The lid of a 74 °C water bath is a shallow pan, open downward, 372.4 x 324.4 mm inside and 11.2 mm deep, and it needs an inner skin that closes it against steam and leaves insulating air between. Two M5 handle screws come through at 131 mm left and right of the lid's middle, 118 mm to the front, inside spacer tubes 10 mm wide and 9.7 mm long that stand between the skins; dome nuts on 10 mm sealing washers tighten from below. Condensate should drip from the pan's own edge, each screw carries about 10 N when the lid is lifted, and every gram adds to that lift. Yearly, 2,000.

Weight and steam decide this part. It spans the whole lid but carries load only at two screws, where the spacers back it up, so 0.5 mm 304 stainless is enough: about 0.5 kg, against 0.85 kg in 0.8 mm.

It is a tray, laser cut with four edges folded up, 372.1 x 324.1 mm outside. That leaves 0.15 mm a side to slip into the pan before its edge is welded. Resting on the 9.7 mm spacers, its lower face lies 1 mm above the pan's edge, which so remains the drip edge. The flanges are 9.4 mm high and end 0.8 mm short of the pan's top, so the spacers set the gap, not the flanges.

The screw holes are 6.5 mm, to allow for the liner shifting as it is welded; the sealing washers still cover them.

CAD program (CadQuery, mm):

```python
"""Lid liner."""

import cadquery as cq

THIN = 0.8
LIGHT = 0.5
THICK = 2
M5_LOOSE = 6.5
RECESS_W, RECESS_D, RECESS = 386, 332, 12
END_PLAY = 1
FRICTION_T = 1
LID_W, LID_H = RECESS_W - 2 * (2 * THICK + FRICTION_T + END_PLAY), RECESS  # the recess that the lid shuts into, less room for its hinge at each side
LID_D = RECESS_D - 6
LINER_SET, LINER_PLAY = 1, 0.15  # the lid's edge stands proud of the liner as a drip edge
HANDLE_Y = -118
HANDLE_HOLES = 262
HANDLE_SCREWS = [(-HANDLE_HOLES / 2, HANDLE_Y), (HANDLE_HOLES / 2, HANDLE_Y)]


def channel(plane, width, height, t):
    """Section of a U that stands on its back, by its outside sizes."""
    x = width / 2
    bend = 2 * t  # outside radius; the inside radius is t
    return (
        cq.Workplane(plane)
        .moveTo(-x, height)
        .lineTo(-x, bend)
        .tangentArcPoint((-x + bend, 0), relative=False)
        .lineTo(x - bend, 0)
        .tangentArcPoint((x, bend), relative=False)
        .lineTo(x, height)
        .lineTo(x - t, height)
        .lineTo(x - t, bend)
        .tangentArcPoint((x - bend, t), relative=False)
        .lineTo(-x + bend, t)
        .tangentArcPoint((-x + t, bend), relative=False)
        .lineTo(-x + t, height)
        .close()
    )


def tray(width, depth, height, t, corner):
    """A sheet with four edges turned up, which end so far short of its corners."""
    sides = channel("XZ", width, height, t).extrude(depth / 2 - corner, both=True)
    ends = channel("YZ", depth, height, t).extrude(width / 2 - corner, both=True)
    return sides.union(ends)


LINER_W, LINER_D = (size - 2 * (THIN + LINER_PLAY) for size in (LID_W, LID_D))
LINER_H = LID_H - LINER_SET - 2 * THIN

result = (
    tray(LINER_W, LINER_D, LINER_H, LIGHT, 2 * LIGHT)
    .copyWorkplane(cq.Workplane("XY", origin=(0, 0, LINER_H)))
    .pushPoints(HANDLE_SCREWS)
    .hole(M5_LOOSE)
)
```
